Each foot of a walking exoskeleton treads on this layer, which lies under a 6 mm aluminium plate. The plate is 122 mm wide up to 42 mm behind the ankle, then narrows to 104 mm at the heel; it reaches 216 mm ahead and 101 mm behind. Corner radii are 58 mm at the toe, 100 mm where it narrows and 48 mm at the heel. Two film sensors, 25 mm across and 0.2 mm thick, lie on the plate's underside at heel and toe and must feel the step through it, yet stay dry when floors are wet. A step presses with up to 883 N. The plate has open slots along its edges, beside four lugs and a tab that are bent up from it. The films' tails end under one of these slots, and their leads rise through it. 100 a year, for both feet.

Grip on a wet floor, a seal over the sensors and enough give to press on them all point to a soft sheet. I cut it by laser from 3 mm fine-ribbed rubber. On a wet floor a film of water can stay under a smooth sole and let the foot slide, so this one has ribs 1 mm deep that face down and run across the foot. They are 1.8 mm wide, and the 1.2 mm gaps between them let the water out at both sides. The 2 mm of rubber above the ribs is whole, so it still seals.

It follows the plate's full outline and has no holes or pockets. Uncut, it covers the sensors and closes the plate's slots from below. The slots stay open above and at the side, so water can still reach the ends of the films' tails. Once the sole is glued on, the slot with the leads must be filled with neutral-cure silicone, and so must the gaps under the bends beside it. The films are only 0.2 mm thick, so the rubber gives round them and no recess is needed. A recess could also take the pressure off the sensor.

The outline and the ribs are symmetrical about the foot's centre line. One pattern therefore serves left and right, with the ribs down on both. The assembly's designer is asked to place the right sole the same way up as the left one, not turned over. A worn sole is peeled off and a new one glued on. The glue is kept off the films and their tails, and the silicone is cut from the old sole first, or they would tear away with it.

CAD program (CadQuery, mm):

```python
"""Sole. Uncut, so that it seals the sensors in from below; its own give presses it on them. The ribs of its underside (-z) let water out."""

import cadquery as cq

FOOT_W = 122
FOOT_HEEL = 101
FOOT_TOE = -216
SOLE_T = 3
RIB_PITCH, RIB_GAP, RIB_H = 3, 1.2, 1  # of the ribbed sheet; RIB_H is part of SOLE_T

foot_outline = [
    (FOOT_W / 2, FOOT_TOE),
    (FOOT_W / 2, 42),
    (FOOT_W / 2 - 9, FOOT_HEEL),
    (-(FOOT_W / 2 - 9), FOOT_HEEL),
    (-FOOT_W / 2, 42),
    (-FOOT_W / 2, FOOT_TOE),
]

sole = (
    cq.Workplane("XY")
    .workplane(offset=-SOLE_T / 2)
    .polyline(foot_outline)
    .close()
    .extrude(SOLE_T)
    .edges("|Z and >>Y[2]")
    .fillet(100)
    .edges("|Z and <Y")
    .fillet(58)
    .edges("|Z and >Y")
    .fillet(48)
)

# gaps between the ribs, open at both sides
gaps = (
    cq.Workplane("XY", origin=(0, (FOOT_HEEL + FOOT_TOE) / 2, -SOLE_T / 2))
    .rarray(1, RIB_PITCH, 1, int((FOOT_HEEL - FOOT_TOE) / RIB_PITCH))
    .rect(FOOT_W + 2, RIB_GAP)
    .extrude(RIB_H, both=True)
)

result = sole.cut(gaps)
```
